Please design the front end cap of a NEMA 17 stepper motor. It centres the front bearing in the stator and carries a gearbox.

Heights run forward from the stator's end face:
- The stator is 42 mm square, its corners ground to a 49.98 mm circle.
- The bearing, 16 x 5, lies from 0 to 5 and must slide in. A spring behind the rotor pushes it forward with about 10 N.
- The winding insulator is an octagon 39 mm across, 4.2 high.
- Four M3 tie screws on a 31 mm square come from behind and end at 3.5. They pull 0.8 kN each.
- The gearbox plate lies on a face at 7.5. It has a 22.00 mm centring recess, 2.3 deep. Its four M3 screws, on the same 31 mm square, reach back to 4.0.
- A gear hub, 10 mm across, turns on the axis from 5.5 forward.

The rotor's air gap is 0.06 mm, so centring matters most. 30,000 a year.

Centring decides how this cap is machined. It is die-cast in A380, which gives the pocket and boss cheaply at this volume. The 50 mm corner lips and the 16.01 mm bearing seat are then bored in one clamping, so the rotor runs true to the stator.

The seat is 5 mm deep and ends in a shoulder that takes the spring's push. The hole through the shoulder is about 11 mm, which clears the turning hub by some 0.4 mm a side.

The octagonal pocket, 39.7 mm across at its mouth, is 5.1 deep and leaves a 2.4 mm floor behind the gearbox face. The pilot is 21.98 mm across and 2 high, so it centres the plate with 0.02 play and stays clear of the recess's floor.

One M3 thread runs right through each corner. The tie screw uses 3.5 mm of it from behind and the gearbox screw 3.5 mm from the front, with 0.5 mm between their ends.

CAD program (FreeCAD, mm):

```python
"""Front cap."""

from math import acos, cos, degrees, radians, tan

import FreeCAD as App
import Part
from FreeCAD import Vector

FRAME, MOTOR_L = 42, 48
CAP_CORNER_D, STATOR_CORNER_D = 54.5, 50
REAR_H, STACK_L, LIP = 8, 32.5, 1  # the caps' corner lips centre them on the stack
FRONT_H = MOTOR_L - REAR_H - STACK_L
PILOT_D, PILOT_H, TIE_PITCH = 22, 2, 31  # NEMA 17 face
PLAY, SLIP, LEAD_IN = 0.02, 0.01, 0.2  # spigots and lips, sliding bearing rings, chamfers of fits
DRAFT, CORE_DRAFT, STOCK, CAST_R = 1, 3, 0.4, 0.8  # die castings
POCKET_AF = 39.8
FRONT_POCKET = 5.1
WELL_DEPTH = 6.8
BOSS_D, SHAFT_HOLE = 20, 11
M3 = 3
POLES = 8
BEARING_D = 16
BEARING_W = 5
SEAM = 0.15
TIE_HOLES = [(x * TIE_PITCH / 2, y * TIE_PITCH / 2) for x, y in ((1, 1), (-1, 1), (-1, -1), (1, -1))]


def disc(d, z0, z1):
    """A round boss or hole between two heights."""
    return Part.makeCylinder(d / 2, abs(z1 - z0), Vector(0, 0, min(z0, z1)))


def drafted(d, z0, z1):
    """A boss or cored hole with draft, d across at z0 and narrowing toward z1."""
    length = abs(z1 - z0)
    return Part.makeCone(d / 2, d / 2 - length * tan(radians(CORE_DRAFT)), length,
                         Vector(0, 0, z0), Vector(0, 0, z1 - z0))


def countersink(d, z0, z1):
    """A 90 degree cone, d across at z0 and narrowing toward z1."""
    length = abs(z1 - z0)
    return Part.makeCone(d / 2, d / 2 - length, length, Vector(0, 0, z0), Vector(0, 0, z1 - z0))


def frame_outline(corner_d):
    """The arcs of the frame: (centre distance, centre angle, radius, start, end)."""
    reach = corner_d / 2 - 1
    a = degrees(acos((FRAME / 2 - 1) / reach))
    arcs = []
    for q in (0, 90, 180, 270):
        arcs += [(reach, q + a, 1, q, q + a),
                 (0, 0, corner_d / 2, q + a, q + 90 - a),
                 (reach, q + 90 - a, 1, q + 90 - a, q + 90)]
    return arcs


def octagon(apothem):
    """The rounded corners of the pocket, as in frame_outline."""
    step = 360 / POLES
    reach = (apothem - 1) / cos(radians(step / 2))
    return [(reach, (i + 0.5) * step, 1, i * step, (i + 1) * step) for i in range(POLES)]


def wire(outline, z, inset):
    """Draws the arcs of an outline, moved inward by inset, and the lines between them."""
    arcs = []
    for reach, angle, radius, start, end in outline:
        turn = App.Rotation(Vector(0, 0, 1), angle)
        centre = turn.multVec(Vector(reach, 0, 0)) + Vector(0, 0, z)
        arcs.append(Part.makeCircle(radius - inset, centre, Vector(0, 0, 1), start, end))
    edges = []
    for arc, following in zip(arcs, arcs[1:] + arcs[:1]):
        edges.append(arc)
        p = arc.valueAt(arc.LastParameter)
        q = following.valueAt(following.FirstParameter)
        if p.distanceToPoint(q) > 1e-5:
            edges.append(Part.makeLine(p, q))
    return Part.Wire(edges)


def tapered(outline, z, length, taper):
    """A prism that rises from z and narrows by the taper angle."""
    inset = length * tan(radians(taper))
    return Part.makeLoft([wire(outline, z, 0), wire(outline, z + length, inset)], True, True)


def chamfer_top(shape, z, size):
    return shape.makeChamfer(size, [e for e in shape.Edges if e.CenterOfMass.z > z - 0.01])


def cap_casting(height, pocket):
    """The drafted body and its pocket. The stack's seat is z = 0, the outer face z = height."""
    cap = tapered(frame_outline(CAP_CORNER_D), -LIP, LIP + height, DRAFT)
    cap = chamfer_top(cap, height, SEAM)
    return cap.cut(tapered(octagon(POCKET_AF / 2), -LIP, LIP + pocket, CORE_DRAFT))


def round_floors(shape, *heights):
    """Fillets the floors of cast pockets."""
    edges = [e for e in shape.Edges
             if any(abs(e.BoundBox.ZMin - z) < 0.01 and abs(e.BoundBox.ZMax - z) < 0.01 for z in heights)]
    return shape.makeFillet(CAST_R, edges)


def bearing_boss(cap, floor, depth, height):
    cap = cap.fuse(drafted(BOSS_D + 2 * STOCK, WELL_DEPTH, -STOCK)).removeSplitter()
    cap = cap.cut(drafted(BEARING_D - 2 * STOCK, -STOCK, depth - STOCK))
    cap = round_floors(cap, floor, depth - STOCK)
    return cap.cut(drafted(SHAFT_HOLE + STOCK, depth - STOCK, height))


def bore_seats(cap, depth):
    """The lips round the stack and the sliding seat of bearing 625, each with its lead-in."""
    for d, mouth, floor in ((STATOR_CORNER_D, -LIP, 0), (BEARING_D + SLIP, 0, depth)):
        cap = cap.cut(disc(d, mouth, floor))
        cap = cap.cut(countersink(d + 2 * LEAD_IN, mouth, floor))
    return cap


cap = cap_casting(FRONT_H, FRONT_POCKET)
pilot = disc(PILOT_D - PLAY, FRONT_H, FRONT_H + PILOT_H)
pilot = chamfer_top(pilot, FRONT_H + PILOT_H, LEAD_IN)
cap = cap.fuse(pilot).removeSplitter()
cap = bearing_boss(cap, FRONT_POCKET, BEARING_W, FRONT_H + PILOT_H)
cap = bore_seats(cap, BEARING_W)
for x, y in TIE_HOLES:
    cap = cap.cut(Part.makeCylinder(M3 / 2, LIP + FRONT_H + PILOT_H, Vector(x, y, -LIP)))

result = cap
Part.show(result)
```
